A router motor hangs under a table and is raised by a knob on a fixed, upright M10 rod. This part passes the knob's lift, up to 150 N, to the motor: it stands on a washer 20 mm across with a 10.5 mm hole, and pushes up 115 mm higher against a flat lug with a 12.4 mm hole round the rod. The motor's casing comes within 10 mm of the rod's axis, and the part must slide freely along the rod amid wood dust.

The job is plain compression over a fixed length, so a straight piece of tube does it. I saw it from stock 6063 aluminium tube, 15 mm outside with a 2 mm wall, and tumble off the burrs. Aluminium does not rust onto the rod in damp air, and the piece weighs only 25 g.

The 11 mm bore leaves 0.5 mm all round the rod, so dust on the thread does not jam it. The outside must be larger than the lug's 12.4 mm hole, or the tube would slip into it. At 15 mm, a ring of 56 mm² bears on the lug, and 150/56 gives 2.7 N/mm², far below what either part can take. It also leaves 2.5 mm to the motor casing. The ends are sawn square, with no further machining.

The model, in FreeCAD:

```python
"""Rod sleeve."""

import FreeCAD as App
import Part
from FreeCAD import Vector

ROD_SLEEVE_D = 15
ROD_SLEEVE_T = 2
HOUSING_H = 72
CAP_H = 43

ROD_SLEEVE_L = HOUSING_H + CAP_H
outside = ROD_SLEEVE_D
bore = ROD_SLEEVE_D - 2 * ROD_SLEEVE_T
length = ROD_SLEEVE_L

result = Part.makeCylinder(outside / 2, length).cut(Part.makeCylinder(bore / 2, length))
Part.show(result)
```
